Two push rods move a robot's foot by pulling and pushing at its heel. Design the shaft that joins them to the foot.

Taking the foot's middle as zero, the shaft lies in two aluminium posts with 14 mm bores, from 18 to 26 mm on each side. Each rod ends in a ball joint centred at 46 mm. The ball is 16 mm wide with an 8 mm bore, and an M8 x 25 screw through it clamps it to the shaft's end. A rod loads its ball with up to 1,920 N across the shaft, in both directions, at every step. The posts have 5 mm walls, so don't burst them. Water gets to this place. Quantity: 120 a year.

The ball faces fix the length: 2 x (46 - 8) = 76 mm. I turn the shaft from 42CrMo4 bar and tap M8 into both ends; the screw reaches 9 mm into the thread.

The weakest section is at a post's middle, 22 mm out, where the 19 mm deep hole still leaves a tube of 13.95 by 8 mm. There the rod bends it with 1,920 N x 24 mm = 46 N m, and 46,080 / 238 mm³ = 194 MPa, which suits this steel under reversing load as long as it doesn't rust.

A press fit would put lasting hoop tension into the thin posts. The shaft is 0.05 mm smaller than the bores and is bonded instead, which also closes the joint to water. Chamfers of 0.8 keep the adhesive from being scraped off as it goes in.

The bond leaves steel open to the water, 36 mm between the posts and 12 mm outside each. Blackening alone doesn't stop rust, and pits there would start cracks. So these lengths are degreased and painted with two-part epoxy once the adhesive has set, right up to the posts. Only the threads and the balls' seats on the end faces are masked, because paint under a ball would creep and loosen its screw.

CAD program (build123d, mm):

```python
"""Heel shaft."""

import math
from build123d import *

BOND = 0.05
COVER_TAP = 8.5
BALL_W = 16
HEEL_X, HEEL_SHAFT, HEEL_TAP = 46, 14, 19
UP = (Align.CENTER, Align.CENTER, Align.MIN)
Z = Vector(0, 0, 1)
ADD = Mode.ADD
CUT = Mode.SUBTRACT


def frame(origin, z=Z, x=None):
    return Plane(Vector(origin), x_dir=x, z_dir=z).location


def pins(places, d, low, high, mode=ADD):
    """A cylinder on the z axis of each place."""
    with Locations(*[at * Pos(0, 0, low) for at in places]):
        Cylinder(d / 2, high - low, align=UP, mode=mode)


def outline(points):
    """A sketch through corners (u, v), or (u, v, radius) where they are rounded."""
    if sum(a[0] * b[1] - a[1] * b[0] for a, b in zip(points, [*points[1:], points[0]])) < 0:
        points = points[::-1]
    with BuildSketch() as sketch:
        Polygon(*[p[:2] for p in points], align=None)
        for p in points:
            if len(p) > 2:
                fillet(sketch.vertices().sort_by_distance((p[0], p[1], 0))[0], p[2])
    return sketch.sketch


def chamfered(points):
    """A turned outline (r, z), with the corners (r, z, size) broken."""
    out = []
    for before, p, after in zip([points[-1], *points], points, [*points[1:], points[0]]):
        for q in (before, after) if len(p) > 2 else (None,):
            share = p[2] / math.dist(p[:2], q[:2]) if q else 0
            out.append(tuple(a + share * (b - a) for a, b in zip(p[:2], q or p)))
    return out


def turned(points, mode=ADD, at=Location()):
    revolve(at * (Plane.XZ * outline(chamfered(points))), Axis(at.position, Plane(at).z_dir), mode=mode)


def tapped(places, size=3, depth=COVER_TAP):
    pins(places, size, -depth, 0, CUT)


def heel_shaft_outline():
    """It is bonded in the heel's posts: they stay free of hoop stress, and the joint is closed to water. The steel beside them is painted afterwards."""
    end, r = HEEL_X - BALL_W / 2, (HEEL_SHAFT - BOND) / 2
    return [(0, -end), (r, -end, 0.8), (r, end, 0.8), (0, end)]


with BuildPart() as part:
    turned(heel_shaft_outline())
    tapped([frame(Z * s * (HEEL_X - BALL_W / 2), Z * s) for s in (1, -1)], 8, HEEL_TAP)

result = part.part
```
